Please draw the cover for the wiring room of a robot flange module. The room opens in the middle of the module's spigot, which plugs into the robot's wrist, so nothing may stand above the spigot's end face. Take that face as zero and measure downward.

The opening is a 23.2 mm seat, 2 mm deep, followed by an M20 x 0.75 thread down to 7 mm, all on the flange axis. Below and inside it lie eight 0.9 mm wires in a fold. They come in from one side, passing under the end of the thread 7.4 mm below the face, and rise to 4.3 mm below the face, within 7.8 mm of the axis. They mustn't be pinched or rubbed by a turning edge.

It carries no load. It is opened by hand, rarely, with the module off the robot. Indoor air, up to 50 °C. 1,500 a year.

The wires need height right where the cover sits, so this is a hollow screw plug and not a solid one. It is turned from aluminium 6061-T6 bar.

The head is 23 mm across and 2 mm thick: it fills the seat and ends flush. Below it, a 16.5 mm hollow reaches up to the head and leaves 2.3 mm above the fold. The skirt ends at 7 mm, level with the end of the thread. That is only 0.4 mm above the incoming wires, which lie loose and can touch it. A sharp edge at the hollow's mouth could cut them as the cover turns, so the mouth is rounded to 0.3 mm and left smooth. A relief of 18.9 mm, 1.2 mm long, lets the thread run out before the head, so the head seats flat; 3.3 mm of full thread remains, enough for a part without load.

With no room for a raised grip, two 2 mm holes, 18 mm apart, take a pin wrench. They are 1.2 mm deep plus the drill's point, so they don't break through.

The model, in CadQuery:

```python
"""Cap."""

from math import radians, tan
import cadquery as cq

DRILL_POINT = 140
CAP_D = 23
CAP_PIN_D, CAP_PIN_R, CAP_PIN_DEPTH = 2, 9, 1.2
CAP_M, CAP_HEAD, CAP_LENGTH = 20, 2, 7  # M20 x 0.75
CAP_RELIEF_D, CAP_RELIEF, CAP_HOLLOW_D = 18.9, 1.2, 16.5
CAP_MOUTH = 0.3  # radius at the hollow's mouth, left smooth, since it turns just above loose wires
THREAD_CHAMFER = 0.5  # at the start of turned threads


def half_section(*points):
    """A half section (radius, z) to revolve about z."""
    return cq.Workplane("XZ").polyline(points).close()


r = CAP_M / 2
cap = half_section(
    (0, 0), (CAP_D / 2, 0), (CAP_D / 2, -CAP_HEAD), (CAP_RELIEF_D / 2, -CAP_HEAD), (CAP_RELIEF_D / 2, -CAP_HEAD - CAP_RELIEF),
    (r, -CAP_HEAD - CAP_RELIEF), (r, THREAD_CHAMFER - CAP_LENGTH), (r - THREAD_CHAMFER, -CAP_LENGTH),
    (CAP_HOLLOW_D / 2, -CAP_LENGTH), (CAP_HOLLOW_D / 2, -CAP_HEAD), (0, -CAP_HEAD),
).revolve(360, (0, 0), (0, 1))
cap = cap.faces("<Z").edges(cq.selectors.RadiusNthSelector(0)).fillet(CAP_MOUTH)

pin_tip = CAP_PIN_D / 2 / tan(radians(DRILL_POINT / 2))
pin_hole = half_section(
    (0, 0), (CAP_PIN_D / 2, 0), (CAP_PIN_D / 2, -CAP_PIN_DEPTH), (0, -CAP_PIN_DEPTH - pin_tip),
).revolve(360, (0, 0), (0, 1))
for x in (CAP_PIN_R, -CAP_PIN_R):
    cap = cap.cut(pin_hole.translate((x, 0, 0)))

result = cap
```
